Six of these nozzles wash a pair of shoes, so 120,000 are needed a year. Each sits in a 6 mm hole drilled through the 3 mm wall of an upright PP tube, 14 mm outside, in a row at 100 mm pitch, and must throw a flat upright fan that meets its neighbours' fans on a shoe about 50 mm away. It passes 0.18 l/min at 0.6 bar, with air bubbles, detergent and grains of up to 0.3 mm in the water, and the fitter must be able to see and set the fan's direction before the nozzle is fixed for good.

Fans that meet at 50 mm from a 100 mm pitch must open to 90°. A V-slot across a domed bore gives such a sheet of water: the dome turns the flow inward from both ends of the slot, and it leaves as a fan.

The bore is 1 mm, and the 44° V opens its dome by 0.43 mm². At 0.6 bar water leaves at 11 m/s, and with a flow coefficient of about 0.7 this gives 0.20 l/min, 9% more than the 0.18 asked. The opening is up to 0.51 mm wide, so 0.3 mm grains pass. Before the mould is made, the V (JET_VEE_ANGLE) must narrow from 44° to 40°: the opening is then 0.39 mm² and up to 0.47 mm wide, which gives 0.18 l/min and still lets the grains pass. The V's apex stays where it is, as a shallower slot would also narrow the fan.

The nozzle is moulded in PP, to weld to the tube. A blade in the cavity shuts on the domed core pin, so the slot needs no cutting.

The shank is 6.06 mm, a light press in the hole, under an 8 mm head. Two flats on the head run along the fan and show its direction.

CAD program (CadQuery, mm):

```python
"""Jet."""

import math
import cadquery as cq

JET_SEAT_D = 6
JET_BORE, JET_DOME, JET_VEE, JET_VEE_ANGLE = 1, 1.6, 1.4, 44  # a V-slot opens the bore's dome by 0.43 mm2: 1.2 l/min in all at 0.6 bar


def jet_vee():
    half = (3.5 - JET_VEE) * math.tan(math.radians(JET_VEE_ANGLE / 2))
    return (
        cq.Workplane("YZ")
        .polyline([(0, JET_VEE), (half, 3.5), (-half, 3.5)])
        .close()
        .extrude(5, both=True)
    )


def make_jet():
    """A flat-fan nozzle; the fan lies along x, as do the flats by which it is set."""
    seat, r = JET_SEAT_D / 2 + 0.03, JET_BORE / 2
    diagonal = r * math.sqrt(0.5)
    jet = (
        cq.Workplane("XZ")
        .polyline([(0, 3), (3.6, 3), (4, 2.4), (4, 0), (seat, 0), (seat, -3.8), (seat - 0.4, -4.4), (1.6, -4.4), (1.5, -0.4), (r, 0.8), (r, JET_DOME)])
        .threePointArc((diagonal, JET_DOME + diagonal), (0, JET_DOME + r))
        .close()
        .revolve(360, (0, 0), (0, 1))
    )
    flats = (
        cq.Workplane("XY", origin=(0, 0, 1))
        .pushPoints([(0, -4), (0, 4)])
        .rect(9, 2)
        .extrude(2)
    )
    return jet.cut(jet_vee()).cut(flats)


result = make_jet()
```
